A drawer must halt by itself when fully open, yet come out when the user wants, without tools. Design the piece that does this. It is mounted on the inner face of the drawer's back wall, on a pilot hole for a 3.5 × 25 mm screw, which is the datum.

The back wall's top edge is 20 mm above the datum and eased by 1 mm. The case rail that it must catch has its lower edge 39.5 mm above. The next drawer is 68 mm above, and the drawer's bottom is 85 mm below. The back wall is 16 mm thick, and the screw must not come through it.

A hard tug presses 250 N against the rail. The piece must stay in its catching position if its screw slackens. Ten thousand a year.

A turn button answers both needs: upright it catches the rail, and flat it passes below. It is an oak bar, 100 × 25 × 12 mm, sawn from planed strip and drilled and countersunk in a jig.

The upper arm is 45.5 mm long and overlaps the rail by 6 mm. The tail is 54.5 mm. Being the heavier end, it keeps the button upright if the screw loosens. Turned flat, the bar rises only 12.5 mm above the screw.

The tug bends the arm over the back wall's top edge: 250 × 23.5 = 5,900 Nmm. On a 25 × 12 mm section that is 9.8 MPa, modest for oak along the grain. The same moment pulls on the screw, 19 mm below that edge, with about 310 N, to be tested.

At 12 mm thick, the bar leaves 13 mm of screw in the 16 mm wall. The countersink keeps the head out of the way of clothes.

The part in CadQuery (millimetres):

```python
"""Drawer stop. Turns on its screw, the origin. Upright it meets the case rail above; turned flat it frees the drawer. Its tail is the heavier end."""

import cadquery as cq

OPENING_H = 141
EASE = 1  # on planed edges
GAP = 1.5
STOP_L, STOP_W, STOP_T, STOP_Z, STOP_CATCH = 100, 25, 12, 100, 6  # a turn button on the drawer's back
SHORT_SCREW = (3.5, 25)
CLEARANCE = {3: 3.4, 3.5: 4, 5: 5.5}
STOP_ARM = OPENING_H - GAP + STOP_CATCH - STOP_Z

result = (
    cq.Workplane("XY", origin=(0, -STOP_T / 2, STOP_ARM - STOP_L))
    .box(STOP_W, STOP_T, STOP_L, centered=(True, True, False))
    .edges("|Z")
    .fillet(EASE)
    .copyWorkplane(cq.Workplane("XZ", origin=(0, -STOP_T, 0)))
    .cskHole(CLEARANCE[SHORT_SCREW[0]], 2 * SHORT_SCREW[0], 90)
)
```
